This hollow arm carries a bottle-top dispenser's outlet. Heights are from the bottle's rim, distances from the pump's axis.

It slides down onto the housing's T-shaped rail, which starts at 35 mm: neck 18.6 wide and 2.1 deep, head 22.4 wide and 2.1 thick, heights 12.1 to 42.9. It must lift off by hand for cleaning.

At 63.5 mm it covers a valve 15 mm wide, put in before it; a cover closes the underside later. The valve's 9 mm stem rises through the arm to a lever at 45.5. The lever has two opposite lugs, 45° wide, 6.7 mm in radius and 2.5 mm deep, and needs stops 90° apart. Liquid pushes the valve outward with 8.5 N, which the arm takes at the stem.

The 5 mm outlet tube runs at 32, then bends down at 18 mm radius to 164 mm. Pulling its cap loads the bend with 12 N downward.

Acid and bleach splashes; steam at 121 °C. 20,000 a year.

The arm drops over valve and tube from above, so its underside is open. PP takes splashes and steam, and flexes enough for snaps. It is injection moulded upright, with 1.8 mm walls, and narrows from 27 mm wide to about 10 mm at the nose.

Two inner ribs slide behind the rail's head. Their inner faces lean from 1.7 mm off the housing at the bottom to 2.1 mm at the top, so they start loose and end snug. The cap's pull gives 12 × 127 = 1,500 N mm, or about 50 N at each end of the 31 mm rail. Barbs reach 0.8 mm under the rail; spreading the walls frees them.

A boss with a 9.3 mm hole surrounds the stem and takes the valve's thrust. Two 135° notches in it give the 45° lugs their 90° of travel.

In the nose, two lugs 3.6 mm apart snap under the 5 mm tube's bend and carry the cap's pull. The window above lets the mould reach them, and a bridge below it joins the walls.

CAD program (FreeCAD, mm):

```python
"""Arm. Its origin is 35 mm from the pump's axis and 10 mm above the bottle's rim; ARM_Z, SPOUT_Z, NOSE_Z and LEVER_Z count from the bottle's foot, 240 mm below the rim."""

import math
import FreeCAD as App
import Part
from FreeCAD import Vector

DRAFT = 0.6
SLOPE = math.tan(math.radians(DRAFT))
PLAY = 0.3  # moulded running fits, on the diameter
ARM_X, ARM_Z, ARM_H, ARM_HALF, ARM_WALL = 35, 250, 35, 13.5, 1.8
RAIL_NECK = 9.3
RAIL_HEAD = 11.2
RAIL_L = 2.1
RAIL_FOOT = 2.1
LATCH = 0.8
KNEE_X, KNEE_SLANT, SPOUT_X, SPOUT_Z, BEND_R = 72, 31, 164, 272, 18
NOSE_OUT, NOSE_IN, NOSE_Z, BRIDGE_H, BRIDGE_X, NOSE_HALF = 22.5, 14.5, 257, 4, 169, 4.8
CLIP_GAP, CLIP_R, CLIP_FROM, CLIP_TO = 3.6, 16.2, 1, 13  # from the bend's centre
ROTOR_X = 63.5
LEVER_Z = 285.5
LEVER_R = 7.8
LEVER_TURN = 90
STEM_D = 9
HUB_H = 4.6
LUG_R = 6.7
LUG_ANGLE = 45
LUG_H = 2.5
TUBE_D = 5
BEND_X, BEND_Z = SPOUT_X - BEND_R, SPOUT_Z - BEND_R


def outline(points, inset=0):
    """A wire through (x, y) or (x, y, corner radius) points; an inset needs them counterclockwise."""
    corners = []
    for i, (x, y, *radius) in enumerate(points):
        corner = Vector(x, y, 0)
        last, following = points[i - 1], points[(i + 1) % len(points)]
        before = (corner - Vector(last[0], last[1], 0)).normalize()
        after = (Vector(following[0], following[1], 0) - corner).normalize()
        left, next_left = Vector(-before.y, before.x, 0), Vector(-after.y, after.x, 0)
        corner = corner + (left + next_left) * (inset / (1 + left.dot(next_left)))
        if not radius:
            corners.append((corner, [], corner))
            continue
        turn = math.atan2(before.cross(after).z, before.dot(after))
        way = math.copysign(1, turn)
        r = radius[0] - way * inset
        reach = r * math.tan(abs(turn) / 2)
        start = corner - before * reach
        circle = Part.Circle(start + left * (way * r), Vector(0, 0, 1), r)
        angle = math.atan2(before.y, before.x) - way * math.pi / 2
        arc = Part.ArcOfCircle(circle, min(angle, angle + turn), max(angle, angle + turn))
        corners.append((start, [arc.toShape()], corner + after * reach))
    edges = []
    for i, (start, arc, _) in enumerate(corners):
        edges.append(Part.LineSegment(corners[i - 1][2], start).toShape())
        edges.extend(arc)
    return Part.Wire(edges)


def drafted(points, height, draft):
    """Extrudes an outline upward, narrowing by the draft angle."""
    upper = outline(points, height * math.tan(math.radians(draft)))
    return Part.makeLoft([outline(points), upper.translated(Vector(0, 0, height))], True, True)


def upright(points, origin):
    """A face through (x, z) points, parallel to the XZ plane."""
    face = Part.Face(outline(points))
    face.Placement = App.Placement(origin, App.Rotation(Vector(1, 0, 0), 90))
    return face


def prism(*points, half):
    """Extrudes an outline of (x, z) points to both sides."""
    return upright(points, Vector(0, half, 0)).extrude(Vector(0, -2 * half, 0))


def arm_plan(inset):
    """The arm seen from above, narrowing to the nose and drafted upward."""
    side = [(ARM_X - 5, ARM_HALF + 0.35), (KNEE_X, ARM_HALF - 1.1, 300), (BEND_X, NOSE_HALF + 0.4, 150), (SPOUT_X + 10, NOSE_HALF - 0.2)]
    points = [(x - ARM_X, way * (y - inset), *r) for way in (-1, 1) for x, y, *r in side[::-way]]
    return drafted(points, ARM_H + 4, DRAFT).translated(Vector(0, 0, -1))


def arm_side(inset):
    """All that lies under the arm's back and behind its nose."""
    x, z, r = BEND_X - ARM_X, BEND_Z - ARM_Z, NOSE_OUT - inset
    y = 2 * ARM_HALF

    def nose(angle):
        return Vector(x + r * math.cos(math.radians(angle)), y, z + r * math.sin(math.radians(angle)))

    start, crown, end = Vector(-1, y, ARM_H - inset), nose(85), nose(0)
    back = Part.Arc(start, Vector(x / 2, y, ARM_H - 3.4 - inset), crown).toShape()
    front = Part.Arc(crown, nose(45), end).toShape()
    rest = Part.makePolygon([end, Vector(x + r, y, -1), Vector(-1, y, -1), start])
    face = Part.Face(Part.Wire([back, front, *rest.Edges]))
    return face.extrude(Vector(0, -4 * ARM_HALF, 0))


def arm_room():
    return arm_plan(ARM_WALL).common(arm_side(ARM_WALL))


def arm_underside():
    """All that lies under the arm's lower edge."""
    x, z, tip = BEND_X - ARM_X, BEND_Z - ARM_Z, NOSE_Z - ARM_Z
    knee, belly = KNEE_X - ARM_X, z + NOSE_IN
    bend = prism((-60, 0), (knee, 0, 4), (knee + belly * math.tan(math.radians(KNEE_SLANT)), belly, 4), (x + NOSE_IN, belly, NOSE_IN), (x + NOSE_IN, -60), (-60, -60), half=60)
    return bend.fuse(prism((x, tip), (x + 80, tip), (x + 80, -60), (x, -60), half=60))


hub, top = ROTOR_X - ARM_X, LEVER_Z - ARM_Z - 0.2
seat, rib_h = top - HUB_H, ARM_H - ARM_WALL / 2
x, z = BEND_X - ARM_X, BEND_Z - ARM_Z

window = arm_plan(ARM_WALL).common(Part.makeBox(40, 40, 40, Vector(x, -20, NOSE_Z + BRIDGE_H - ARM_Z)))

# These ribs slide down behind the head of the housing's rail
ribs = prism((-1, 0), (RAIL_L - rib_h * SLOPE, 0), (RAIL_L, rib_h), (-1, rib_h), half=ARM_HALF - 1)
ribs = ribs.cut(drafted([(-5, -RAIL_NECK - 0.45), (5, -RAIL_NECK - 0.45), (5, RAIL_NECK + 0.45), (-5, RAIL_NECK + 0.45)], ARM_H, DRAFT))

# Two barbs latch under the rail; the walls are spread to lift the arm off
ledge = RAIL_FOOT - 0.1
barb = [(RAIL_HEAD, 0), (RAIL_NECK + 0.2, 0), (RAIL_NECK - LATCH, ledge - 0.4), (RAIL_NECK - LATCH, ledge), (RAIL_HEAD, ledge), (RAIL_HEAD, 0)]
catch = Part.Face(Part.makePolygon([Vector(0.1, y, h) for y, h in barb])).extrude(Vector(RAIL_L - 0.5, 0, 0))

# The tube's bend snaps over two lugs under the window, which carry the pull on the cap
gap, root = CLIP_GAP / 2, NOSE_HALF - 1
clip = Part.Face(outline([(NOSE_IN, root), (NOSE_IN, TUBE_D / 2 + 0.05), (CLIP_R - 0.2, gap), (CLIP_R, gap), (CLIP_R + 1.5, root)]))
clip = clip.translated(Vector(x, 0, z)).revolve(Vector(x, 0, z), Vector(0, 1, 0), 360)
clip = clip.common(Part.makeBox(CLIP_TO - CLIP_FROM, 2 * ARM_HALF, ARM_H - z, Vector(x + CLIP_FROM, -ARM_HALF, z)))

# The arm's drafted rear end
behind = prism((-10, -2), (0.05 - 2 * SLOPE, -2), (0.05 + 40 * SLOPE, 40), (-10, 40), half=60)
part = arm_plan(0).common(arm_side(0)).cut(behind)
part = part.makeFillet(0.7, [e for f in part.Faces if isinstance(f.Surface, Part.Cylinder) for e in f.Edges if not isinstance(e.Curve, Part.Line)])

# The bridge stands proud of the nose
near, far, half = SPOUT_X - ARM_X, BRIDGE_X - ARM_X, NOSE_HALF - 0.4
bridge = drafted([(near, -half), (far, -half, 1.5), (far, half, 1.5), (near, half)], BRIDGE_H, 2)
part = part.fuse(bridge.translated(Vector(0, 0, NOSE_Z - ARM_Z))).removeSplitter()

part = part.cut([arm_room().cut(ribs), arm_underside(), window]).removeSplitter()
mirrored = [s.mirror(Vector(0, 0, 0), Vector(0, 1, 0)) for s in (catch, clip)]
part = part.fuse([catch, clip, *mirrored]).removeSplitter()

# The lever's boss
boss = upright([(0, seat), (LEVER_R, seat), (LEVER_R + 0.4, top - 2.6), (LEVER_R + 0.4, top, 0.4), (0, top)], Vector(hub, 0, 0))
part = part.fuse(boss.revolve(Vector(hub, 0, 0), Vector(0, 0, 1), 360)).removeSplitter()
part = part.cut(Part.makeCylinder((STEM_D + PLAY) / 2, HUB_H + 2, Vector(hub, 0, seat - 1)))

# The lever's lugs run in these notches
for angle in (90, 270):
    notch = Part.makeCylinder(LUG_R + PLAY, LUG_H, Vector(hub, 0, top - LUG_H), Vector(0, 0, 1), LEVER_TURN + LUG_ANGLE)
    part = part.cut(notch.rotated(Vector(hub, 0, 0), Vector(0, 0, 1), angle - LEVER_TURN - LUG_ANGLE / 2))

result = part.removeSplitter()
Part.show(result)
```
